- Job: closes and earths a fibre module's cast frame, and springs its latch. Slides on from the rear.
- Datum, in mm: y from the module's face, z from its underside, x from the centre.
- Section in the cage: 13.4 x 8.5, y 9 to 56.5. The cage inside is 8.8 to 9.1 high.
- Frame: 13.0 wide, z 0.2 to 8.3. Top grooves 0.7 wide at x ±5.15, down to z 7.3, from y 21.3. Side posts: front faces at y 43.4, x 5.15 to 6.35, z 0.2 to 3.25.
- Latch hook: passes through the floor at y 11.5 to 14.1, 2.6 wide, and moves.
- Latch lever: needs about 0.6 N upward at y 2.6, z -1.45, and sinks there by about 0.4.
- Handle: 0.9 wire in slots open below, y 1.6, x ±3.15 to ±5.25, lugs ending at z -1.1. It must not drop out.
- Optics yoke: underside at z 0.12, to be kept up.
- Host connector: needs the floor open behind y 46.1.
- 200,000 a year.

One sheet can be shell, earth contact, latch spring and fastener if it is springy, so I stamp it from 0.15 stainless 301 strip in a progressive die and close it over a mandrel. Bends have a 0.6 radius, four thicknesses.

- Lips turned down into the frame's grooves keep the thin sides from spreading.
- Two lances, bent in by 4°, snap in ahead of the rear posts with 0.15 to spare.
- Two top fingers rise to 9.15, so they touch even a 9.1 cage, though only by 0.05.
- The hook's window has 0.4 of play all round.
- A 5.6 wide tongue runs forward under the lever. The lever holds its 10.7 wide head 0.35 below the lugs, so the 0.9 wire can't leave its slots.
- The floor's inner face is at z 0.15 and springs by 0.03 against the yoke.

The flaps left beside the connector are unbacked, so they are shallow and slope back.

The tongue is drawn free, as it leaves the die. With both its bends at 35° its top would lie at z -1.45, only touch the lever and give 0 N at rest, not 0.6 N. So its root bend is 27.5° and the second 35°, and it stands 0.8 higher at y 2.6 until the lever presses it down. A cantilever 6.4 long and 5.6 x 0.15 in section yields about 0.3 mm per N, and the thin floor at its root, free at its front edge, by my estimate 0.4 to 0.7 more, so that is about 0.8 to 1.1 N. The floor's share is rough, so the force must be measured on the first covers and the root bend set by it.

CAD program (CadQuery, mm):

```python
"""Cover."""

from math import radians, tan
import cadquery as cq

WIDTH, HEIGHT, LENGTH = 13.4, 8.5, 56.5
STOP_Y = 9.0
HOOK_Y = STOP_Y + 2.5
HOOK_W = 2.6
HOOK_L = 2.6
FLOOR_END = HOOK_Y + 34.6
PLAY = 0.05
POST_YS = (31.0, 44.6)
POST_L = 2.4
T = 0.15
BEND_R, RAIL_W = 4 * T, 1.6
SEAM, WING_Y, WING_END, LIP_Y, LIP_H = 0.4, 17.7, 21.7, 22.9, 1.1
FINGER_X, FINGER_W, FINGER_SLOT, FINGER_ROOT, FINGER_TIP = 2.65, 1.9, 0.55, 15.9, 10.1
FINGER_BEND, FINGER_RISE, FINGER_ANGLE = 15.3, 0.65, 9  # the fingers reach the roof of a cage 8.8 to 9.1 high
DROP, HEAD_W, HEAD_Y, HEAD_L, HEAD_R = 1.6, 10.7, 0.4, 2.8, 0.8
TONGUE_W = 5.6
TONGUE_BEND = STOP_Y - 0.4
TONGUE_ANGLE = 35
TONGUE_PRELOAD = 7.5  # the root is bent by this much less, so that the tongue presses on the lever
LANCE_Z, LANCE_W, LANCE_L, LANCE_ANGLE, LANCE_SLOT = 2.2, 1.6, 8.0, 4, 0.4
LANCE_TIP = POST_YS[1] - POST_L / 2 - 3 * PLAY
SKIRT_Z, SKIRT_CHAMFER = 2.0, 3.0  # the flaps beside the card edge are shallow and slope back behind the casting
HOOK_PLAY = 0.4


def plan(z, width, y0, y1, x=0):
    """Sketches a rectangle at height z, centred about x."""
    return cq.Workplane("XY", origin=(x, (y0 + y1) / 2, z)).rect(width, y1 - y0)


def mirrored(half):
    """A closed outline from its right half."""
    return [*half, *[(-x, y) for x, y in reversed(half) if x]]


def strip(plane, *points):
    """Sketches the edge of the cover's sheet along a bent centre line."""

    def left(course):
        return cq.Vector(-course.y, course.x) * (T / 2)

    points = [cq.Vector(*p) for p in points]
    start = points[0] + left((points[1] - points[0]).normalized())
    edge = plane.moveTo(start.x, start.y)
    for line in (points, points[::-1]):  # up one face of the sheet and back down the other
        for a, b, c in zip(line, line[1:], line[2:]):
            u, v = (b - a).normalized(), (c - b).normalized()
            setback = (BEND_R + T / 2) * tan(u.getAngle(v) / 2)
            p, q = b - u * setback + left(u), b + v * setback + left(v)
            edge = edge.lineTo(p.x, p.y).tangentArcPoint((q.x, q.y), relative=False)
        for p in (line[-1] + left(v), line[-1] - left(v)):
            edge = edge.lineTo(p.x, p.y)
    return edge.close()


def hook_outline(play=0):
    return mirrored([(HOOK_W / 2 + play, HOOK_Y - play), (HOOK_W / 2 + play, HOOK_Y + 0.5), (0.3 + play, HOOK_Y + HOOK_L + play)])


corner, top, side = BEND_R + T, HEIGHT - T / 2, WIDTH / 2 - T / 2
rail_x = WIDTH / 2 - RAIL_W
cover = (
    cq.Workplane("XY", origin=(0, STOP_Y, 0))
    .box(WIDTH, LENGTH - STOP_Y, HEIGHT, centered=(True, False, False))
    .edges("|Y").fillet(corner)
    .faces("<Y or >Y").shell(-T)
)

# seam, wings' edges and the opening between the rails
opening = (
    cq.Workplane("XY", origin=(0, 0, HEIGHT))
    .polyline(mirrored([(SEAM / 2, 0), (SEAM / 2, WING_Y), (rail_x + corner + T / 2, WING_END), (rail_x + corner + T / 2, LIP_Y),
                        (rail_x + corner, LIP_Y), (rail_x + corner, LENGTH)]))
    .close()
    .extrude(-T)
)
cover = cover.cut(opening)

# open underneath for the host's connector
underside = (
    cq.Workplane("YZ", origin=(-WIDTH, 0, 0))
    .polyline([(FLOOR_END, 0), (LENGTH, 0), (LENGTH, SKIRT_Z + SKIRT_CHAMFER), (LENGTH - SKIRT_CHAMFER, SKIRT_Z), (FLOOR_END, SKIRT_Z)])
    .close()
    .extrude(2 * WIDTH)
)
cover = cover.cut(underside)

window = cq.Workplane("XY").polyline(hook_outline(HOOK_PLAY)).close().extrude(T).edges("|Z").fillet(T)
cover = cover.cut(window)

# Spring tongue, drawn free; the lever presses it level, and its head then shuts the bail's slots
level = TONGUE_BEND - DROP / tan(radians(TONGUE_ANGLE))
tongue = strip(
    cq.Workplane("YZ", origin=(-TONGUE_W / 2, 0, 0)),
    (STOP_Y, T / 2 + (STOP_Y - TONGUE_BEND) * tan(radians(TONGUE_PRELOAD))), (TONGUE_BEND, T / 2), (level, T / 2 - DROP), (HEAD_Y + 1, T / 2 - DROP),
).extrude(TONGUE_W)
head = plan(-DROP, HEAD_W, HEAD_Y, HEAD_Y + HEAD_L).extrude(T).edges("|Z").fillet(HEAD_R)
tongue = tongue.union(head).rotate((0, TONGUE_BEND, T / 2), (1, TONGUE_BEND, T / 2), -TONGUE_PRELOAD)  # lifts the head and lays the root flat
cover = cover.union(tongue)

for s in (-1, 1):
    # Lip that runs in the body's groove
    lip = strip(
        cq.Workplane("XZ", origin=(0, LIP_Y, 0)),
        (s * (rail_x + corner + T / 2), top), (s * (rail_x + T / 2), top), (s * (rail_x + T / 2), HEIGHT - LIP_H),
    ).extrude(LIP_Y - LENGTH)
    cover = cover.union(lip)

    # Finger that earths the shell to the cage
    crest = FINGER_BEND - FINGER_RISE / tan(radians(FINGER_ANGLE))
    slot = plan(HEIGHT, FINGER_W + 2 * FINGER_SLOT, FINGER_TIP - FINGER_SLOT, FINGER_ROOT, s * FINGER_X).extrude(-T)
    finger = strip(
        cq.Workplane("YZ", origin=(s * FINGER_X - FINGER_W / 2, 0, 0)),
        (FINGER_ROOT, top), (FINGER_BEND, top), (crest, top + FINGER_RISE), (FINGER_TIP + 0.6, top + FINGER_RISE),
    ).extrude(FINGER_W)
    tip = plan(HEIGHT - T + FINGER_RISE, FINGER_W, FINGER_TIP, FINGER_TIP + 1, s * FINGER_X).extrude(T).edges("|Z").fillet(0.4)
    cover = cover.cut(slot).union(finger).union(tip)

    # Lance that snaps in ahead of the rear post
    root, inward = LANCE_TIP - LANCE_L, LANCE_L * tan(radians(LANCE_ANGLE))
    slot = cq.Workplane("XY", origin=(s * side, root + LANCE_L / 2, LANCE_Z)).box(T, LANCE_L + 2 * LANCE_SLOT, LANCE_W + 2 * LANCE_SLOT)
    lance = strip(
        cq.Workplane("XY", origin=(0, 0, LANCE_Z - LANCE_W / 2)),
        (s * side, root - LANCE_SLOT), (s * side, root), (s * (side - inward), LANCE_TIP),
    ).extrude(LANCE_W)
    cover = cover.cut(slot).union(lance)

result = cover
```
